- Middle section of a mini servo's case, between a deck above (joint at z 12.8) and a bottom cover (joint at z 1.8). Datum: middle of the servo's underside, x toward the lead; mm.
- Outline 36 x 15, set by the tray opening.
- Seals in both neighbours press on a band 0.5 to 1.0 inside the outline.
- Lips on both neighbours reach 0.9 into the sleeve and locate it. They are up to 0.9 thick, with outer faces 1.05 inside the outline. The deck's stand at both ends (y -2 to 2) and both sides (x 4 to 8), the bottom cover's at the motor's end (y -2 to 2) and both sides (x -1.4 to 12.4).
- Motor: 12 diameter, at x -8.7, hanging from the deck. It sheds 0.7 W steadily and 10.8 W briefly at stall.
- Circuit board: 12.2 wide from x -2.4 to 13.4, then 6.4 wide to 15.7, cut back to 7.2 from the motor's axis; already fixed under the deck when this part slides on from below.
- Four M1.6 screws pass at (±15.8, ±5.3).
- Rubber strain relief at the +x end: neck 4.9 wide and 3.2 high, standing on the lower joint, to be squeezed by 0.3 each way; behind the wall, a flange 7 wide up to z 5.9.
- Splash, -20 to 60 °C.
- 20,000 a year.

The motor's heat decides the material. A 12.1 mm seat leaves 0.05 mm of air round the can, and 1.45 mm of aluminium outside it adds almost no resistance, where plastic would add more than the air gap does. I mill it from 6061-T6 bar and anodise it.

Seat and board bay run straight through, so the sleeve slides over the motor and the mounted board in one move. A 0.85 mm web parts the two. Behind the motor, a pocket 7.4 mm wide opens into the seat and takes the end lips of both neighbours, with 0.05 mm of play to the end wall. The bay's walls are 1 mm, just enough to cover the seals' band. Its corners have a 1.6 mm radius, which a 3 mm cutter can follow through the 11 mm depth.

Round the screws, 1.7 mm radius bosses carry 1.8 mm holes. The lead's notch is 4.6 mm wide and 2.9 mm high, which squeezes the rubber neck by the 0.3 mm asked, and a flat is milled behind it for the flange. A 45° lead-in at the top guides the motor in.

CAD program (CadQuery, mm):

```python
"""Sleeve."""

import cadquery as cq

LENGTH, WIDTH, CORNER = 36, 15, 1
SLEEVE_Z = 1.8
DECK_Z = 12.8
WALL = 1
PLAY = 0.05
LEAD_IN = 0.3
SCREW_X, SCREW_Y = 15.8, 5.3
CORNERS = [(sx * SCREW_X, sy * SCREW_Y) for sx in (-1, 1) for sy in (-1, 1)]
SCREW_CLEAR = 1.8
MESH_1 = (7, 34, 0.6, 0.04)
MESH_4 = (15, 42, 0.5, 0.03)
MODULE = 0.3


def centre_distance(mesh):
    return MODULE * (mesh[0] + mesh[1]) / 2


OUTPUT_X = 6
CENTRE_X = OUTPUT_X - centre_distance(MESH_4)
MOTOR_X = CENTRE_X - centre_distance(MESH_1)
SLEEVE_FILLET, SLEEVE_BOSS_R, SEAT_RING, END_POCKET_WIDTH = 1.6, 1.7, 0.9, 7.4
MOTOR_D = 12
MOTOR_SEAT_D = MOTOR_D + 2 * PLAY
NOTCH_WIDTH, NOTCH_Z = 4.6, 4.7
RELIEF_FLANGE = (1.1, 7, 5.9)
FLANGE_CORNER = 0.5
HEIGHT = DECK_Z - SLEEVE_Z


def level(z, x=0):
    return cq.Workplane("XY", origin=(x, 0, z))


def block(x0, x1, width, height):
    """A block from x0 to x1, standing on the sleeve's lower face."""
    return level(SLEEVE_Z, (x0 + x1) / 2).box(x1 - x0, width, height, centered=(True, True, False))


def sleeve_pockets():
    """The board's bay, and the pocket behind the motor."""
    bay = (
        block(MOTOR_X + MOTOR_D / 4, LENGTH / 2 - WALL, WIDTH - 2 * WALL, HEIGHT)
        .cut(level(SLEEVE_Z, MOTOR_X).circle(MOTOR_D / 2 + SEAT_RING).extrude(HEIGHT))
        .cut(level(SLEEVE_Z).pushPoints(CORNERS).circle(SLEEVE_BOSS_R).extrude(HEIGHT))
    )
    rounded = (
        bay.faces("<Z").wires().toPending()
        .offset2D(-SLEEVE_FILLET)
        .offset2D(SLEEVE_FILLET)
        .extrude(HEIGHT, combine=False)
    )
    end_x = WALL - LENGTH / 2
    end = block(end_x, end_x + MOTOR_D / 2, END_POCKET_WIDTH, HEIGHT).edges("|Z").fillet(SLEEVE_FILLET)
    return rounded, end


bay, end_pocket = sleeve_pockets()
sleeve = (
    block(-LENGTH / 2, LENGTH / 2, WIDTH, HEIGHT)
    .edges("|Z").fillet(CORNER)
    .cut(bay)
    .cut(end_pocket)
    .cut(level(SLEEVE_Z, MOTOR_X).circle(MOTOR_SEAT_D / 2).extrude(HEIGHT))
    .cut(level(SLEEVE_Z).pushPoints(CORNERS).circle(SCREW_CLEAR / 2).extrude(HEIGHT))
)

# Lead-in of the motor seat
lead_in = cq.Solid.makeCone(
    MOTOR_SEAT_D / 2 - LEAD_IN,
    MOTOR_SEAT_D / 2 + LEAD_IN,
    2 * LEAD_IN,
    pnt=cq.Vector(MOTOR_X, 0, DECK_Z - 2 * LEAD_IN),
)
sleeve = sleeve.cut(cq.Workplane(obj=lead_in))

# Notch for the strain relief, and the flat seat of its flange
notch = block(LENGTH / 2 - 2 * WALL, LENGTH / 2 + 2 * WALL, NOTCH_WIDTH, NOTCH_Z - SLEEVE_Z)
flange_x = LENGTH / 2 - WALL
flange = (
    block(flange_x - 2 * RELIEF_FLANGE[0], flange_x, RELIEF_FLANGE[1], RELIEF_FLANGE[2] - SLEEVE_Z)
    .edges("|Z").fillet(FLANGE_CORNER)
)
sleeve = sleeve.cut(notch).cut(flange)

result = sleeve
```
